- Last gear of a robot's wheel drive; it also carries the wheel. z runs outward along its axis, mm.
- Two ball bearings, 8 × 16 × 5, at z 1.5 to 6.5 and 19.8 to 24.8. Their inner rings are 10.6 across. The gearcase's inner wall is at z 1.2.
- It is driven by a nylon pinion: module 0.8, 12 teeth, profile shift 0.3, axis 22.64 away, teeth from z 11.1 to 18.9. Reduction 3.67.
- Torque 0.2 N·m running, 1 N·m peak; 88 rpm.
- The wheel's hub sits outside the second bearing, z 24.8 to 34, and must come off for repair. Wheel load up to 60 N at z 31.
- Greased, closed case with room to radius 19.4.
- 100,000 a year.

Gear, both journals and the wheel's seat are one acetal moulding, so nothing has to be pressed together and kept true. Acetal also runs well against the nylon pinion.

The ratio asks for 44 teeth, 7 mm wide. At the peak they carry 1,000 / 17.6 = 57 N. The wheel bends the shaft most at the outer bearing: 60 N × 8.7 mm on an 8 mm section gives about 10 MPa, which acetal bears for long.

The journals are 8.03 mm for a light press in the bearings. Shoulders 9.4 to 9.6 mm across touch only the inner rings. Outside, two flats 6 mm apart drive the wheel, and a 2.3 mm hole in the end takes its screw.

Thick acetal sinks, so the gear's web is cored 2.2 mm deep from both sides, and the shaft is hollow from the inner end. That end is gated and stops 0.7 mm short of the case, so a stub can't rub.

CAD program (FreeCAD, mm):

```python
"""Axle gear. The wheel's output gear with both its journals."""

from math import acos, cos, degrees, pi, radians, sin, tan
import FreeCAD as App
import Part
from FreeCAD import Vector

DRAFT, DEEP_DRAFT = 1, 0.6
PILOT = 2.3
PRESS = 0.03
GATE_ROOM = 0.7  # over the stub that a gate leaves
AXLE_GEAR = (0.8, 44, 0)  # module, teeth, shift
THINNING = 0.06  # off each tooth, for backlash
FINE_FACE, COARSE_FACE, GEAR_GAP, FIRST_LEVEL = 4, 7, 0.5, 2.6
LEVEL = [FIRST_LEVEL + k * (FINE_FACE + GEAR_GAP) for k in range(3)]  # of each mesh, from the motor's face
STUB_D, STUB_FLATS = 8, 6
BEARING_W = 5
BEARING_RACE = 10.6
INNER_BEARING_Z, OUTER_BEARING_Z, AXLE_END = 1.5, 19.8, 34
BEARING_RELIEF = INNER_BEARING_Z - 0.3
AXLE_START = BEARING_RELIEF + GATE_ROOM  # the axle gear is gated on this end


def lean(height, draft=DRAFT):
    return height * tan(radians(draft))


def polar(r, angle):
    return Vector(r * cos(radians(angle)), r * sin(radians(angle)), 0)


def drafted(d, z0, z1, draft=DRAFT):
    """A round prism from z0 to z1, d across at z0; it narrows by the draft on the way."""
    height = abs(z1 - z0)
    way = Vector(0, 0, 1 if z1 > z0 else -1)
    return Part.makeCone(d / 2, d / 2 - lean(height, draft), height, Vector(0, 0, z0), way)


def flatted(d, flats, z0, z1, draft=DRAFT):
    """A drafted round prism with two drafted flats."""
    low, high = flats / 2, flats / 2 - lean(z1 - z0, draft)
    points = [Vector(x, -d, z) for x, z in ((-low, z0), (low, z0), (high, z1), (-high, z1), (-low, z0))]
    wedge = Part.Face(Part.makePolygon(points)).extrude(Vector(0, 2 * d, 0))
    return drafted(d, z0, z1, draft).common(wedge)


def turned(profile):
    """Revolves a section (r, z) about z."""
    points = [Vector(r, 0, z) for r, z in profile]
    section = Part.Face(Part.makePolygon(points + points[:1]))
    return section.revolve(Vector(0, 0, 0), Vector(0, 0, 1), 360)


def tip_r(gear):
    module, count, shift = gear
    return module * (count / 2 + 1 + shift)


def teeth(gear):
    """Involute outline, 20 degrees, with a tooth on +x."""
    module, count, shift = gear
    pitch, angle = module * count / 2, radians(20)
    base, tip = pitch * cos(angle), tip_r(gear)
    root = tip - 2.25 * module
    thick = module * (pi / 2 + 2 * shift * tan(angle)) - THINNING
    half = lambda r: degrees(thick / 2 / pitch + tan(angle) - angle - tan(acos(min(base / r, 1))) + acos(min(base / r, 1)))
    low = max(base, root)
    radii, step, edges = (low, (low + tip) / 2, tip), 360 / count, []
    for k in range(count):
        rise = [polar(r, k * step - half(r)) for r in radii]
        fall = [polar(r, k * step + half(r)) for r in radii[::-1]]
        gap = [polar(r, k * step + a) for r, a in ((low, half(low)), (root, half(low)), (root, step - half(low)), (low, step - half(low)))]
        edges += [Part.Arc(*rise).toShape(), Part.makeLine(rise[-1], fall[0]), Part.Arc(*fall).toShape()]
        edges += [Part.makeLine(a, b) for a, b in zip(gap, gap[1:]) if (b - a).Length > 0.001]
    return Part.Face(Part.Wire(edges))


def web(gear, z0, z1, hub_d, deep):
    """The grooves that core a wheel out from both faces; hub_d for the lower and the upper face."""
    module = gear[0]
    rim, slope = tip_r(gear) - 2.25 * module - 1.6, lean(deep, 3)
    return [
        turned([(hub / 2, z), (rim, z), (rim - slope, z + way * deep), (hub / 2 + slope, z + way * deep)])
        for hub, z, way in zip(hub_d, (z0, z1), (1, -1))
    ]


z0, z1, r, race = LEVEL[2], LEVEL[2] + COARSE_FACE, (STUB_D + PRESS) / 2, BEARING_RACE / 2 - 0.5
inner, outer = INNER_BEARING_Z + BEARING_W, OUTER_BEARING_Z + BEARING_W

gear = teeth(AXLE_GEAR).translated(Vector(0, 0, z0)).extrude(Vector(0, 0, z1 - z0))
for groove in web(AXLE_GEAR, z0, z1, (2 * race + 0.4, 2 * race + 0.4), 2.2):
    gear = gear.cut(groove)
axle = turned([(0, AXLE_START), (r - 0.4, AXLE_START), (r, AXLE_START + 0.4), (r, inner), (race - 0.1, inner), (race, z0), (race, z1), (race - 0.05, OUTER_BEARING_Z), (r, OUTER_BEARING_Z), (r, outer), (0, outer)])
stub = flatted(STUB_D - 0.05, STUB_FLATS - 0.05, outer, AXLE_END, DEEP_DRAFT)
gear = gear.fuse(axle).fuse(stub).removeSplitter()
gear = gear.cut(drafted(4.8, AXLE_START, z1))
gear = gear.cut(drafted(PILOT, AXLE_END, z1 + 2, DEEP_DRAFT))

result = gear
Part.show(result)
```
